A small gearmotor in a robot's leg drives a parallel shaft through one pair of spur gears. Please design the gear on the motor.

Its mate is a brass pinion: module 0.3, 18 teeth, 20° pressure angle, 1.3 mm wide, with its axis 6.6 mm from the motor's.

Distances along the shaft are from the gearbox face. The motor's shaft is glass-filled nylon, 2.0 mm thick, with a flat 0.7 mm from its axis, and ends at 3.5 mm. The pinion stands from 2.23 to 3.53 mm. The gear turns in a closed pocket 8.8 mm across, from 2.0 to 3.7 mm, which is greased once.

The motor runs at up to 300 rpm, both ways. The gear passes 1.8 mN·m in normal use and 5.5 mN·m at worst. We need 40 a year, and nobody should have to glue inside that pocket.

At 6.6 mm between centres and module 0.3 the pair has 44 teeth, so this gear has 26. Its tips are 8.4 mm across and clear the pocket by 0.2 mm.

No glue means a press fit, and on a nylon shaft a brass bore would be too hard and stiff for that. Acetal gives way a little. The D-shaped bore is made 0.03 mm tight, the flat carries the torque, and the pocket's walls keep the gear from wandering off the shaft. Acetal also runs quietly on brass.

The load allows it: 5.5 mN·m at a pitch radius of 3.9 mm is 1.4 N on a tooth, which bends it at roughly 10 MPa.

The gear is 1.3 mm wide, like its mate. It is turned from rod, drilled and broached, and then its teeth are hobbed. They are thinned by 0.04 mm, so the pair keeps some backlash.

The model, in CadQuery:

```python
"""Motor gear. Its axis is z, and the origin is in the middle of its width, 2.88 mm from the gearbox face."""

import math
import cadquery as cq

SHAFT_D = 2.0
SHAFT_FLAT = 0.7
ACETAL_PLAY = -0.03
SPUR_MODULE = 0.3
GEAR_TEETH = 26
SPUR_WIDE = 1.3
SPUR_BACKLASH = 0.04
PRESSURE_ANGLE = 20


def polar(r, angle):
    return (r * math.cos(math.radians(angle)), r * math.sin(math.radians(angle)))


def flatted(plane, play=0.0):
    """The gearmotor's 2 mm D shaft, its flat facing +y."""
    r, flat = (SHAFT_D + play) / 2, SHAFT_FLAT + play / 2
    x = math.sqrt(r**2 - flat**2)
    return plane.moveTo(-x, flat).threePointArc((0, -r), (x, flat)).close()


def toothed(plane, module, teeth, backlash, middle=0):
    """Involute teeth, one of them at the angle middle."""
    pitch, pressure = module * teeth / 2, math.radians(PRESSURE_ANGLE)
    base, tip, root = pitch * math.cos(pressure), pitch + module, pitch - 1.25 * module
    involute = lambda r: math.tan(math.acos(base / r)) - math.acos(base / r)
    half = lambda r: math.degrees((math.pi * module / 2 - backlash) / (2 * pitch) + involute(pitch) - involute(max(r, base)))
    outline = plane.moveTo(*polar(root, middle - half(root)))
    for k in range(teeth):
        a, gap = middle + 360 * k / teeth, 180 / teeth
        rising, falling = [[polar(r, a + way * half(r)) for r in (base, pitch, tip)] for way in (-1, 1)]
        outline = (
            outline.lineTo(*rising[0])
            .threePointArc(rising[1], rising[2])
            .threePointArc(polar(tip, a), falling[2])
            .threePointArc(falling[1], falling[0])
            .lineTo(*polar(root, a + half(root)))
            .threePointArc(polar(root, a + gap), polar(root, a + 2 * gap - half(root)))
        )
    return outline.close()


teeth = GEAR_TEETH
play = ACETAL_PLAY

side = cq.Workplane("XY", origin=(0, 0, -SPUR_WIDE / 2))
gear = toothed(side, SPUR_MODULE, teeth, SPUR_BACKLASH).extrude(SPUR_WIDE)
bore = flatted(cq.Workplane("XY", origin=(0, 0, -SPUR_WIDE / 2)), play).extrude(SPUR_WIDE)

result = gear.cut(bore)
```
